Chassis for the front of a 48 mm square panel timer; 200,000 a year. In mm: (x,y) from the centre, depth from the front.

- Case: 48 square rim at depth 2.4; 45 square pocket behind, to depth 5, with rear-facing ledges mid-side, 5.4 wide, depth 3.6. 80 N pull.
- Face plate 46.4×44.7, rear at 1; 1.6 pegs at (19.3,-9) and quarter turns.
- Dial spindle, central: 8.8 journal; 12.4 flange, rear at 3.8; 50° arm, radius 9.6, 1.6 thick, stopped 135° either side of top. 80 N push, 0.6 N m.
- Selectors (-17,-17), (17,-17), (16.5,15.7): stars with 4, 4, 8 valleys, radius 2.6, between tips of radius 3.6, to depth 10.6, one facing y=0. Click at 20-70 mN m.
- Axles 2.6: (-17,-8), (16,-3.2), (-6,15), (0.54,-15.85); idler bore 2.7: (8.77,-16.42). Wheels 10, 7.4, 7.4, 10 across, in that order, the last with an 11.2 disc ahead of depth 2; idler 8.5; selector discs 10, 10, 11.2. A numeral plate 34.6 across, with 4.2 ears at the first three axles, orbits at radius 2.5. All turn ahead of depth 3.8.
- Lenses 4×2: (-14.9,18), (-18.9,14).
- Board 1.6 thick, front at 12: 2.5 holes for 2.2×6.5 tapping screws (0,-12.4), (-0.5,11.1); 1.75 locating holes (-11,10.6), (17,2). Potentiometer 9.8×12 reaches 5.2.
- Mains inside, no earth; -10 to 55 °C.

The frame carries the dial's spindle and the wheels, and takes the hand's loads. One injection moulding in flame-retardant PC-ABS insulates, and brings bearings and detent springs with it.

A 1.1 mm deck forms the floor of a tray. Ribs 3.6 mm deep surround the potentiometer and stiffen the deck where the spindle's flange pushes. The dial stop is a block 3 mm wide and 1.6 mm high: 600 / 8.1 = 74 N, or 15 MPa.

The detent fingers grow from the two screw posts. They are 5.3 mm deep and taper from 2.8 to 1.12 mm, which spreads the bending along them. Their noses are moulded about 2.3 mm from the selector axes, inside the 2.6 mm valleys, so they press at rest. I estimate 21 to 37 mN m on the four-valley stars, the least when well greased; this is to be tested. Fingers of 2.5 and 1 mm would give 15 to 26 mN m, and miss the lower limit by 5 when well greased. These are 1.12 times as thick, for 1.12³ = 1.4 times the torque.

Bearings 4.7 mm long limit the wheels' tilt. Four barbs catch the case's ledges by 0.45 x 5 mm each: 80 / 9 = 9 MPa.

The model, in CadQuery:

```python
"""Front frame, seen from the front: x right, y up, z toward the user.

The front is at z = 6, so depth from the front is 6 - z.
"""

import math

import cadquery as cq

DRAFT = 0.5
PLAY = 0.2  # across a moulded running fit
FINE_PLAY = 0.1  # across the wheels' axles
BEZEL, BEZEL_R = 48, 0.7
SEAM_Z, FRONT_Z = 3.6, 6
SIDES = 0, 90, 180, 270
CATCH_W, BARB_Z, BARB = 5, 2.2, 0.6  # snap between frame and case
FACE_W = 46.4
FACE_H = 44.7
FACE_Z = 5
LAMPS, LAMP_W, LAMP_H = [(-14.9, 18), (-18.9, 14)], 4, 2
PEG_AT = (19.3, -9)
PEG_D = 1.6
JOURNAL_D = 8.8
STOP_R, STOP_W, STOP_ANGLE = 6.6, 3, 40  # the block on the deck that the spindle's arm meets
SKIRT, TRAY, DECK_Z, DECK_TOP = 44.7, 42.6, 1.1, 2.2
GEAR_ROOMS = [(-13.5, -4.5), (12, -13.5), (14, 12)]  # where the skirt opens toward three corners
WELL_W, WELL_L, RIB_T, RIB_L = 11, 14, 1, 33  # ribs round the potentiometer take a push on the dial
ROOT_R = 0.4  # where walls, ribs and bosses meet the deck
FINGER_L, FINGER_H, FINGER_ROOT, FINGER_END = 17, 5.3, 2.8, 1.12  # tapered detent finger, from post to selector
FINGER_TIP = 1.4
FINGER_GAP = 0.3
NOSE_R, NOSE_Y = 1.05, 3.35  # as moulded, from the selector's axis: the star holds it a few tenths further out, as preload
POST_D = 4.8
POST_Y = 4.6  # from the selectors' axes
SCREW_PILOT = 1.8
DOWELS, DOWEL_POST_D, DOWEL_D = [(-11, 10.6), (17, 2)], 2.6, 1.6
SCALE_AT, UNIT_AT, MODE_AT = cq.Vector(-17, -17), cq.Vector(17, -17), cq.Vector(16.5, 15.7)
RANGE_NOSE, MODE_NOSE = 90, -90  # the way to the detent
SELECTORS = [(SCALE_AT, RANGE_NOSE), (UNIT_AT, RANGE_NOSE), (MODE_AT, MODE_NOSE)]
DRUM_HOLE = 7.6
LETTER_DISC_D = 11.2
MODULE = 0.5
PINION_TEETH, IDLER_TEETH = 18, 15  # on the lower selectors and the wheels they turn; on the idler
CRANK_WAY, WHEEL_WAY = 90, 176  # degrees, from the lower selectors to those wheels
GEAR_TOP = 3.8
GUIDES = [cq.Vector(16, -3.2), cq.Vector(-6, 15)]
AXLE_D = 2.6
AXLE_Z = -2.5
BEARING_D = 4.8
MARK_D, MARK_DEPTH, MARK_WAY = 0.8, 0.2, 225  # timing dots: each wheel goes in with its dot toward one on the deck
DECK_MARK_R = 6.1
SWING_ROOM = 0.3
BOARD_T = 1.6
LOGIC_Z = -7.6
LOGIC_TOP = LOGIC_Z + BOARD_T


def polar(radius, angle):
    return cq.Vector(radius * math.cos(math.radians(angle)), radius * math.sin(math.radians(angle)))


CRANK_AT = SCALE_AT + polar(MODULE * PINION_TEETH, CRANK_WAY)
CRANKS = [CRANK_AT, *GUIDES]
IDLER_AT, WHEEL_AT = (UNIT_AT + polar(k * MODULE * (PINION_TEETH + IDLER_TEETH) / 2, WHEEL_WAY) for k in (1, 2))
BEARINGS = [*CRANKS, WHEEL_AT]
INWARD = [cq.Vector(-at.x / abs(at.x), -at.y / abs(at.y)) for at, _ in SELECTORS]
ROOTS = [
    at + cq.Vector(way.x * FINGER_L, way.y * POST_Y)
    for (at, _), way in zip(SELECTORS, INWARD)
]
POSTS = ROOTS[1:]  # the two lower fingers share one


def level(z):
    return cq.Workplane("XY", origin=(0, 0, z))


frame = (
    level(SEAM_Z)
    .rect(BEZEL, BEZEL)
    .extrude(FRONT_Z - SEAM_Z)
    .edges("|Z")
    .fillet(BEZEL_R)
    .faces(">Z")
    .edges()
    .fillet(0.3)
)
skirt = level(DECK_Z).rect(SKIRT, SKIRT).extrude(SEAM_Z - DECK_Z).edges("|Z").fillet(0.6)
frame = frame.union(skirt)
barb = (
    cq.Workplane("XZ", origin=(SKIRT / 2, 0, 0))
    .polyline([(0, DECK_Z), (BARB, BARB_Z - 0.3), (BARB, BARB_Z), (0, BARB_Z)])
    .close()
    .extrude(CATCH_W / 2, both=True)
)
for side in SIDES:  # barbs
    frame = frame.union(barb.rotate((0, 0, 0), (0, 0, 1), side))

# Seat of the face plate, and the tray for the wheels
frame = frame.cut(level(FACE_Z).rect(FACE_W + PLAY, FACE_H + PLAY).extrude(FRONT_Z))
tray = level(FACE_Z).rect(TRAY, TRAY).extrude(DECK_TOP - FACE_Z, taper=DRAFT)
for (x, y), way in zip(GEAR_ROOMS, INWARD):
    tray = tray.union(
        level(FACE_Z)
        .center(x - way.x * BEZEL / 2, y - way.y * BEZEL / 2)
        .rect(BEZEL, BEZEL)
        .extrude(DECK_TOP - FACE_Z, taper=DRAFT)
    )
tray = tray.intersect(
    level(FACE_Z).rect(FACE_H + PLAY, FACE_H + PLAY).extrude(DECK_TOP - FACE_Z, taper=DRAFT)
)
frame = frame.cut(tray)
floor = frame.edges().filter(lambda e: abs(e.Center().z - DECK_TOP) < 0.01)
frame = frame.newObject(floor.sort(lambda e: e.Length()).vals()[-4:]).fillet(ROOT_R)
frame = frame.cut(
    level(SEAM_Z).pushPoints([WHEEL_AT]).circle(LETTER_DISC_D / 2 + SWING_ROOM).extrude(FACE_Z - SEAM_Z)
)

# Stop of the dial, and stud of the idler
inner, outer = (
    [polar(radius, -90 + k * STOP_ANGLE / 2) for k in (-1, 0, 1)] for radius in (STOP_R, STOP_R + STOP_W)
)
stop = (
    level(DECK_TOP)
    .moveTo(inner[0].x, inner[0].y)
    .threePointArc(inner[1], inner[2])
    .lineTo(outer[2].x, outer[2].y)
    .threePointArc(outer[1], outer[0])
    .close()
    .extrude(GEAR_TOP - DECK_TOP)
)
stud = level(DECK_TOP).pushPoints([IDLER_AT]).circle(AXLE_D / 2).extrude(FACE_Z - DECK_TOP)
frame = frame.union(stop).union(stud)

# Ribs: two across the deck, two beside the potentiometer, and a tie to each post
rib_h = DECK_Z - AXLE_Z
flare = 2 * rib_h * math.tan(math.radians(DRAFT))
ribs = (
    level(DECK_Z)
    .rect(WELL_W + 2 * RIB_T, WELL_L + 2 * RIB_T)
    .extrude(-rib_h, taper=DRAFT)
    .union(level(DECK_Z).rect(2 * RIB_T, 2 * POSTS[1].y).extrude(-rib_h, taper=DRAFT))
    .union(
        level(DECK_Z)
        .rarray(1, WELL_L + RIB_T, 1, 2)
        .rect(RIB_L, RIB_T)
        .extrude(-rib_h, taper=DRAFT)
    )
    .cut(level(AXLE_Z).rect(WELL_W + flare, WELL_L + flare).extrude(rib_h, taper=DRAFT))
)
frame = frame.union(ribs)

# Bearings of the wheels; screw posts and dowels for the logic board
for places, diameter, end in (
    (BEARINGS, BEARING_D, AXLE_Z),
    (POSTS, POST_D, LOGIC_TOP),
    (DOWELS, DOWEL_POST_D, LOGIC_TOP),
):
    frame = frame.union(
        level(DECK_Z).pushPoints(places).circle(diameter / 2).extrude(end - DECK_Z, taper=DRAFT)
    )
frame = frame.edges(
    cq.selectors.BoxSelector(
        (-TRAY / 2, -TRAY / 2, DECK_Z - 0.1), (TRAY / 2, TRAY / 2, DECK_Z + 0.1), boundingbox=True
    )
).fillet(ROOT_R)

# Holes for spindle, selectors, pegs and lenses, and the windows over the detent fingers
reach = FINGER_L + FINGER_TIP
hole_top = DECK_TOP + ROOT_R
hole_depth = DECK_TOP - DECK_Z + 2 * ROOT_R
kept = (
    level(hole_top)
    .pushPoints(POSTS)
    .circle(POST_D / 2 + 0.1)
    .extrude(-hole_depth)
    .union(level(hole_top).pushPoints([WHEEL_AT]).circle(POST_D / 2 + 0.1).extrude(-hole_depth))
)
for root, way in zip(ROOTS, INWARD):
    window = (
        level(hole_top)
        .center(
            root.x - way.x * reach / 2,
            root.y + way.y * (NOSE_Y - POST_Y + (FINGER_ROOT - NOSE_R) / 2),
        )
        .rect(reach + 2 * FINGER_GAP, FINGER_ROOT + NOSE_R + 2 * FINGER_GAP)
        .extrude(-hole_depth)
        .edges("|Z")
        .fillet(0.5)
    )
    frame = frame.cut(window.cut(kept))
peg_x, peg_y = PEG_AT
holes = (
    level(hole_top)
    .circle((JOURNAL_D + PLAY) / 2)
    .pushPoints([SCALE_AT, UNIT_AT, MODE_AT])
    .circle(DRUM_HOLE / 2)
    .pushPoints([(peg_x, peg_y), (-peg_y, peg_x), (-peg_x, -peg_y), (peg_y, -peg_x)])
    .circle((PEG_D + PLAY) / 2)
    .pushPoints(LAMPS)
    .slot2D(LAMP_W + PLAY, LAMP_H + PLAY)
    .extrude(-hole_depth)
)
frame = frame.cut(holes)
timing_dots = (
    level(DECK_TOP)
    .pushPoints([at + polar(DECK_MARK_R, MARK_WAY) for at in (SCALE_AT, UNIT_AT, CRANK_AT, WHEEL_AT)])
    .circle(MARK_D / 2)
    .extrude(-MARK_DEPTH)
)
frame = frame.cut(timing_dots)

# Detent fingers, rooted in the screw posts, and their noses
blade = [
    (-FINGER_TIP, 0),
    (FINGER_L, 0),
    (FINGER_L, FINGER_ROOT),
    (FINGER_L - POST_D / 4, FINGER_ROOT),
    (-FINGER_TIP, FINGER_END),
]
for (at, _), way in zip(SELECTORS, INWARD):
    frame = frame.union(
        level(DECK_Z)
        .polyline([(at.x + way.x * x, at.y + way.y * (NOSE_Y + y)) for x, y in blade])
        .close()
        .extrude(-FINGER_H, taper=DRAFT)
    )
frame = frame.union(
    level(DECK_Z)
    .pushPoints([at + polar(NOSE_Y, nose) for at, nose in SELECTORS])
    .circle(NOSE_R)
    .extrude(-FINGER_H, taper=DRAFT)
)

# Bores of the bearings and posts, and the dowels' ends
frame = frame.cut(
    level(DECK_TOP)
    .pushPoints(BEARINGS)
    .circle((AXLE_D + FINE_PLAY) / 2)
    .extrude(AXLE_Z - DECK_TOP, taper=DRAFT)
)
frame = frame.cut(
    level(LOGIC_TOP).pushPoints(POSTS).circle(SCREW_PILOT / 2).extrude(DECK_Z - LOGIC_TOP, taper=DRAFT)
)
frame = frame.union(level(LOGIC_TOP).pushPoints(DOWELS).circle(DOWEL_D / 2).extrude(-BOARD_T))
frame = frame.faces("<Z").edges().chamfer(0.3)

result = frame
```
